Side cover for the front corner of a low rail cart. It keeps feet away from the leading wheel but leaves the wheel's bearing open for greasing. Positions are from the cart's middle and the floor; the rail's top is at 20 mm.

- Outer face flush with the deck's edge, 1,050 mm from the centreline. It hangs from an edge channel whose back is at 1,000 mm.
- A post for a stop button stands on its top, at a height of 357 mm.
- A flat bar, 40 x 6 mm, is welded upright to its inside 1,700 mm ahead of the middle, from 113 to 315 mm high, and stiffens the lower edge there.
- Meets the next cover 1,200 mm ahead of the middle, where the lower edge is at 285 mm, and the end cover at 2,095 mm, where it is at 275 mm.
- Leading wheel: centre 1,360 mm ahead and 195 mm high, 390 mm across its flange.
- At least 40 mm above the rail.
- Takes knocks from boots and trolleys. 100 a year.

One fold does most of the work here. The sheet hangs upright at the deck's edge and turns inward at 357 mm into a 50 mm ledge, which reaches the channel, carries the post and stiffens the long top edge. I use 4.76 mm S235, heavy enough for boots, laser-cut and folded with a 5 mm inner radius.

The lower edge has to keep boots out. From the end cover it runs level at 275 mm for 20 mm, then drops straight to 65 mm at 2,075 mm, so that it pushes a foot along. A slope from the end cover down to 108 mm at 1,700 mm would not: at 23° to the floor it presses down on the foot. The low edge is 45 mm above the rail, 5 mm more than the least, for welding and wheel wear. A toe can slip under it, but the boot's higher instep stops it well short of the wheel, whose face is 260 mm inside the cover.

The edge stays low past the wheel's centre and steps up to 285 mm only at 1,230 mm, just before the seam. An opening from 1,700 mm, which is 145 mm ahead of the wheel's flange, would let in a grease gun, but also a boot about 110 mm wide. The gun goes through a 100 mm hole instead, 1,360 mm ahead and 195 mm high, opposite the bearing.

I ask the frame's designer for two more flat bars, 40 x 6 mm, welded inside the upright edges at 2,075 and 1,230 mm, from 75 to 315 mm high. They keep a trolley from bending the low corners in, and a foot meets a face 45 mm wide instead of the sheet's edge.

That alone guards the wheel only from the side, and only while the cart runs forward. The wheel reaches back to 1,165 mm, behind the next cover, whose edge starts at 285 mm, so a foot can still get in there and be run over when the cart backs. I therefore ask the next cover's designer to drop its edge to 65 mm at 1,170 mm and keep it there to 500 mm, which is 125 mm past the second wheel, with a 100 mm grease hole at that wheel's centre, 820 mm ahead and 195 mm high. The slot left at the seam is then 60 mm wide, too narrow for a boot. The cart must not go into use before that is done; the model's list of edges still has the next cover's present one.

Nor can this cover stop a foot on the rail ahead of the cart. The end cover's edge is at 285 mm there, high enough for a boot, so the obstacle sensors at the cart's end have to stop the cart first.

The lower edge's four corners have a 10 mm radius. Free edges, the grease hole's too, are broken by 0.5 mm; the edges at the seams stay square for welding.

The model, in FreeCAD:

```python
"""Near front skirt. x counts from the cart's middle, with the front at -x; y = 0 is the outer face, with +y inward; z = 0 is the floor."""

import FreeCAD as App
import Part
from FreeCAD import Vector
import math

T_5 = 4.76
EDGE_BREAK = 0.5  # at 45 degrees, on cut edges that a hand meets
DECK_W = 2100
EDGE_Y = 1000
SKIRT_X, SKIRT_Y, SKIRT_T, SKIRT_BEND = 2095, DECK_W / 2, T_5, 5
LEDGE_Z, SKIRT_END_Z, ARCH_Z = 357, 275, 285
FOLD_Z = LEDGE_Z - SKIRT_T - SKIRT_BEND
FRONT_ARCH = (-1230, -730)
FRONT_NOSE_X, FRONT_LOW, GREASE_HOLE = -2075, 65, (-1360, 195, 100)  # the edge runs low past the leading wheel; the hole is opposite its bearing
SKIRT_SEAM_X = 1200  # butt welds over the wheel openings, ground flush

start, end, depth = -SKIRT_X, -SKIRT_SEAM_X, SKIRT_Y - EDGE_Y

# The upright part of the skirt, below its fold
edge = [(start, SKIRT_END_Z), (FRONT_NOSE_X, SKIRT_END_Z), (FRONT_NOSE_X, FRONT_LOW), (FRONT_ARCH[0], FRONT_LOW),
        (FRONT_ARCH[0], ARCH_Z), (end, ARCH_Z)]  # the lower edge from left to right
corners = [Vector(x, 0, z) for x, z in [(start, FOLD_Z), *edge, (end, FOLD_Z)]]
sheet = Part.Face(Part.makePolygon(corners + corners[:1])).extrude(Vector(0, SKIRT_T, 0))

# Round the lower edge's corners, between the two ends
bends = [e for e in sheet.Edges
         if abs(e.CenterOfMass.y - SKIRT_T / 2) < 0.01 and start + 0.01 < e.CenterOfMass.x < end - 0.01]
sheet = sheet.makeFillet(10, bends)

x, z, diameter = GREASE_HOLE
sheet = sheet.cut(Part.makeCylinder(diameter / 2, SKIRT_T, Vector(x, 0, z), Vector(0, 1, 0)))

# The cut edges of both faces, but for the welded seams and the fold; the rims of the grease hole too, which a hand meets
free_edges = [e for e in sheet.Edges
              if abs(e.CenterOfMass.y - SKIRT_T / 2) > 0.01
              and start + 0.01 < e.CenterOfMass.x < end - 0.01
              and e.CenterOfMass.z < FOLD_Z - 0.01]
sheet = sheet.makeChamfer(EDGE_BREAK, free_edges)

# The fold and the ledge
outer = SKIRT_BEND + SKIRT_T
c = math.sqrt(0.5)


def point(y, z):
    """A point of the ledge's section."""
    return Vector(start, y, z)


section = Part.Wire([
    Part.Arc(point(0, FOLD_Z), point(outer - outer * c, FOLD_Z + outer * c), point(outer, LEDGE_Z)).toShape(),
    Part.LineSegment(point(outer, LEDGE_Z), point(depth, LEDGE_Z)).toShape(),
    Part.LineSegment(point(depth, LEDGE_Z), point(depth, LEDGE_Z - SKIRT_T)).toShape(),
    Part.LineSegment(point(depth, LEDGE_Z - SKIRT_T), point(outer, LEDGE_Z - SKIRT_T)).toShape(),
    Part.Arc(point(outer, LEDGE_Z - SKIRT_T), point(outer - SKIRT_BEND * c, FOLD_Z + SKIRT_BEND * c), point(SKIRT_T, FOLD_Z)).toShape(),
    Part.LineSegment(point(SKIRT_T, FOLD_Z), point(0, FOLD_Z)).toShape(),
])
ledge = Part.Face(section).extrude(Vector(end - start, 0, 0))

result = sheet.fuse(ledge).removeSplitter()
Part.show(result)
```
